This part carries an optical encoder's detector and main board on a motor's aluminium bracket, at up to 95 °C. Heights are from the bracket's deck, angles about the shaft.
- Location: a 44.8 mm bore round the deck, 1.7 mm high, true to the shaft, and a 2.5 mm dowel, 4 mm high, on a 38 mm circle at 48°.
- Fixing: M2.5 threads on a 39 mm circle at 90°, 210° and 330°.
- A plate with 7.2 mm wide notches there, open from 16.2 mm off the axis outward, covers the deck up to 1.7 mm. Its three screw heads, 4.5 mm across, reach 3.4 mm, on a 38 mm circle at 30°, 150° and 270°.
- A hub with a 17 mm flange, already fitted, must pass through. Its 32 mm glass disc turns from 6.5 mm up.
- The detector board, 1 mm thick, lies at 4 mm, and is adjusted by 0.1 mm before gluing. Its 2 × 3 pin connector has solder joints below, at x = 7.8, y = −17.6.
- The main board, 47 mm across, lies at 13.5 mm, on three 2.2 mm tapping screws.
- A dust ring, 44.4 mm inside and 47 mm outside, stands over the part's edge. Its 4 mm key enters at 180° and reaches down to 2.7 mm.
- 100,000 a year.

The detector must stay on its track as the bracket warms, so the material is PPS-GF40, which bears 95 °C. It is injection-moulded. Along its fibres it expands about as much as aluminium, across them about twice as much. From 20 to 95 °C the detector, 13 mm from the shaft, moves outward by up to 0.05 mm, and its track on the glass disc by 0.01 mm. The 0.04 mm between them runs along the track's radial lines, and changes their pitch at the detector by only 0.3%. The lines must reach at least 0.04 mm past the detector's cells.

A 2 mm plate lies on three feet, 2 mm high, which pass the notches of the plate below. The feet's outer faces fit the 44.8 mm bore with 0.04 mm of play and centre the part. At 95 °C the part can outgrow the bore by 0.09 mm across its fibres. The feet then press on the bore by 0.05 mm, a strain of 0.1%, and the material bears over 1%. A slot, long in the radial direction, takes the dowel, so it fixes the angle without fighting the bore.

The 19.4 mm centre hole passes the hub's flange. Holes of 5.2 mm let the three screw heads stand in the plate's thickness.

Three pillars, 9.5 mm high on a 39 mm circle, carry the main board and clear the disc by 1 mm. They are cored from below to avoid sink marks. Two 1.5 mm pegs hold the detector board loosely until it is glued, and a window clears its solder joints.

CAD program (build123d, mm):

```python
"""Encoder base. z = 0 is the plate's underside, 2 mm above the bracket's deck. Its three feet stand on the deck and fit the bore round it."""

import math
from build123d import *

def tan(degrees):
    return math.tan(math.radians(degrees))


def polar(radius, degrees):
    return radius * math.cos(math.radians(degrees)), radius * math.sin(math.radians(degrees))


RIM_DRAFT = 1
LEAD_IN = 0.4
M25_CLEAR = 2.9
COLLAR_BORE = 44.8
INNER_CIRCLE, MOUNT_ANGLE, RETAINER_CIRCLE, RETAINER_ANGLE, CLOCK_ANGLE = 39, 90, 38, 30, 48
CLOCK_D = 2.5
CHEEK_DRAFT = 0.5
ENCODER_D, BASE_T, BASE_BORE, BASE_PLAY, PILOT_PLAY = 47, 2, 19.4, 0.2, 0.04
FOOT_W = 6.4
FOOT_FROM = 16.6
FOOT_H = 2
HEAD_HOLE = 5.2
HEAD_SUNK = 0.6
PILLAR_D, PILLAR_H, PILLAR_ANGLE, PILLAR_HOLE, PILLAR_DEPTH, PILLAR_CORE = 5, 9.5, 0, 1.9, 7, 2.4
RING_BORE = 44.4
KEY_W = 4
KEY_ANGLE = 180
DETECTOR_T = 1
DOWEL_D = 1.5
DOWELS = ((-4.2, -14.4), (9.6, -12.3))
STACKER_XY = (7.8, -17.6)
STACKER_BAR = (3.8, 3, 1)
ON_FLOOR = Align.CENTER, Align.CENTER, Align.MIN
HANGING = Align.CENTER, Align.CENTER, Align.MAX


def half_section(*points):
    """A section through the axis, from (radius, z) points."""
    with BuildSketch(Plane.XZ) as section:
        with BuildLine():
            Polyline(*points, close=True)
        make_face()
    return section.sketch


def spots(circle, count, angle):
    return [polar(circle / 2, angle + 360 / count * k) for k in range(count)]


CLAMPS = spots(RETAINER_CIRCLE, 3, RETAINER_ANGLE)
MOUNTS = spots(INNER_CIRCLE, 3, MOUNT_ANGLE)
CLOCK_XY = polar(RETAINER_CIRCLE / 2, CLOCK_ANGLE)
PILLARS = spots(INNER_CIRCLE, 3, PILLAR_ANGLE)

top, lean = BASE_T + PILLAR_H, tan(CHEEK_DRAFT)
with BuildPart() as base:
    with BuildSketch():
        with PolarLocations(FOOT_FROM, 3, MOUNT_ANGLE):
            Rectangle(COLLAR_BORE / 2, FOOT_W, align=(Align.MIN, Align.CENTER))
        Circle((COLLAR_BORE - PILOT_PLAY) / 2, mode=Mode.INTERSECT)
    extrude(amount=-FOOT_H)
    chamfer(base.edges().group_by(Axis.Z)[0].filter_by(GeomType.CIRCLE), LEAD_IN / 2)
    revolve(half_section((BASE_BORE / 2, 0), (ENCODER_D / 2, 0), (ENCODER_D / 2, BASE_T), (BASE_BORE / 2 + LEAD_IN / 2, BASE_T)), Axis.Z)
    with Locations(*PILLARS):
        with Locations((0, 0, BASE_T)):
            Cone(PILLAR_D / 2, PILLAR_D / 2 - PILLAR_H * tan(RIM_DRAFT), PILLAR_H, align=ON_FLOOR)
        with Locations((0, 0, top)):
            Cone(PILLAR_HOLE / 2 - PILLAR_DEPTH * lean, PILLAR_HOLE / 2, PILLAR_DEPTH, align=HANGING, mode=Mode.SUBTRACT)
        Cone(PILLAR_CORE / 2, PILLAR_CORE / 2 - LEAD_IN / 2, top - PILLAR_DEPTH, align=ON_FLOOR, mode=Mode.SUBTRACT)
    with Locations((0, 0, BASE_T)), Locations(*DOWELS):
        Cylinder(DOWEL_D / 2, DETECTOR_T, align=ON_FLOOR)
    with Locations((0, 0, BASE_T)), Locations(*MOUNTS):
        CounterBoreHole(M25_CLEAR / 2, HEAD_HOLE / 2, HEAD_SUNK)
    with Locations(*CLAMPS):  # room for the heads of the notched plate's screws
        Hole(HEAD_HOLE / 2)
    with BuildSketch(), Locations(CLOCK_XY):
        SlotOverall(CLOCK_D + LEAD_IN, CLOCK_D + PILOT_PLAY, rotation=CLOCK_ANGLE)
    extrude(amount=BASE_T, mode=Mode.SUBTRACT)
    with Locations((*STACKER_XY, 0)):  # room for the solder joints of the detector board's pin connector
        Box(STACKER_BAR[0] + 1, STACKER_BAR[1], BASE_T, align=ON_FLOOR, mode=Mode.SUBTRACT)
    with PolarLocations(RING_BORE / 2 - LEAD_IN, 1, KEY_ANGLE):  # notch for the dust ring's key
        Box(KEY_W, KEY_W + BASE_PLAY, BASE_T, align=(Align.MIN, Align.CENTER, Align.MIN), mode=Mode.SUBTRACT)

result = base.part
```
